Between a robot's tool face and its force sensor the screw circles don't match, and this piece joins them. With the tool face as zero, the robot offers a 31.5 mm recess 6 mm deep, four M6 threads 8 mm deep on a 50 mm circle at 45°, and a 6 mm pin hole 25 mm out on X; the sensor is 80 mm across, has a 19.9 mm centring spigot 2 mm long, and its four M4 screws, on a 66 mm circle starting on X, reach 7 mm out of its face. Tool forces of 40 N act up to 296 mm from zero, keep the piece as short as the screws allow since every millimetre adds to that lever, and plan for 2,500 a year in an oily, dusty shop.

It is a round disc with a centring spigot and bore, so it is turned from 6061-T6 bar, then drilled, tapped and slotted.

A 31.46 mm spigot, 4 mm long, centres it in the robot's recess, and a 20 mm bore takes the sensor's spigot. The M6 heads must vanish under the sensor. They are 6 mm high and sunk 6.5 mm, with 6 mm of metal beneath, which makes the disc 12.5 mm thick. M6×12 screws then reach 6 mm into the robot. Heads sunk 8 mm would take a 14 mm disc and add 1.5 mm to the tool's lever for nothing. The M4 holes, 10.5 mm deep with their drill points, still leave 2 mm of metal. The tool's push gives 40 × 0.296 = 11.8 N m, or about 240 N on one M6.

The M4 threads are 8.5 mm deep for 7 mm of screw. A diameter of 76 mm leaves 3 mm outside them.

The spigot already centres the piece, so the pin only sets the angle. It stands in a slot 2 mm longer than wide, with 2 mm of metal left before the M4 thread behind it. The slot goes right through, and the sensor keeps the pin in. The pin is 18 mm long: with 6 mm of it in the robot, it ends 0.5 mm below the sensor, where a 20 mm pin would stand 1.5 mm proud.

CAD program (CadQuery, mm):

```python
"""Sensor adapter."""

from math import radians, tan
import cadquery as cq

PITCH = {2: 0.4, 3: 0.5, 4: 0.7, 5: 0.8, 6: 1, 8: 1.25, 16: 1.5}
CLEARANCE = {2: 2.4, 3: 3.4, 4: 4.5, 5: 5.5, 6: 6.6, 8: 8.5, 16: 17.5}
LEAD_IN = 0.4
DOWEL_FLOAT = 2  # the locating pin only sets the angle: it stands in a slot that is so much longer than wide
ISO_CIRCLE = 25
ISO_RECESS = 31.5
ISO_PIN = 6
ADAPTER_R = 38
ADAPTER_H = 12.5
SENSOR_CIRCLE = 33


def tapped(d, depth):
    """A blind thread down from z = 0, drilled two pitches deeper."""
    core, floor = (d - PITCH[d]) / 2, depth + 2 * PITCH[d]
    return (
        cq.Workplane("XZ")
        .polyline([(0, 0), (0, -floor - core * tan(radians(20))), (core, -floor), (core, -depth), (d / 2, -depth), (d / 2, 0)])
        .close()
        .revolve(360, (0, 0), (0, 1))
        .val()
    )


spigot = cq.Workplane("XY").circle(ISO_RECESS / 2 - 0.02).extrude(-4)

adapter = (
    cq.Workplane("XY")
    .circle(ADAPTER_R)
    .extrude(ADAPTER_H)
    .faces("<Z or >Z")
    .edges()
    .chamfer(0.6)
    .union(spigot)
    .faces(">Z")
    .workplane(origin=(0, 0, ADAPTER_H))
    .hole(2 * 10)
)
adapter = adapter.faces("<Z").edges().chamfer(LEAD_IN)
adapter = adapter.faces(">Z").edges(cq.selectors.RadiusNthSelector(0)).chamfer(LEAD_IN)

adapter = (
    adapter.faces(">Z")
    .workplane(origin=(0, 0, ADAPTER_H))
    .polarArray(ISO_CIRCLE, 45, 360, 4)
    .cboreHole(CLEARANCE[6], 2 * 5.5, 6.5)  # the heads are 6 mm high
)

sensor_thread = tapped(4, 8.5)
adapter = (
    adapter.faces(">Z")
    .workplane(origin=(0, 0, ADAPTER_H))
    .polarArray(SENSOR_CIRCLE, 0, 360, 4)
    .eachpoint(lambda loc: sensor_thread.moved(loc), useLocalCoordinates=True, combine="cut")
)

dowel_slot = (
    cq.Workplane("XY")
    .center(ISO_CIRCLE, 0)
    .slot2D(DOWEL_FLOAT + ISO_PIN, ISO_PIN)
    .extrude(ADAPTER_H)
)
result = adapter.cut(dowel_slot)
```
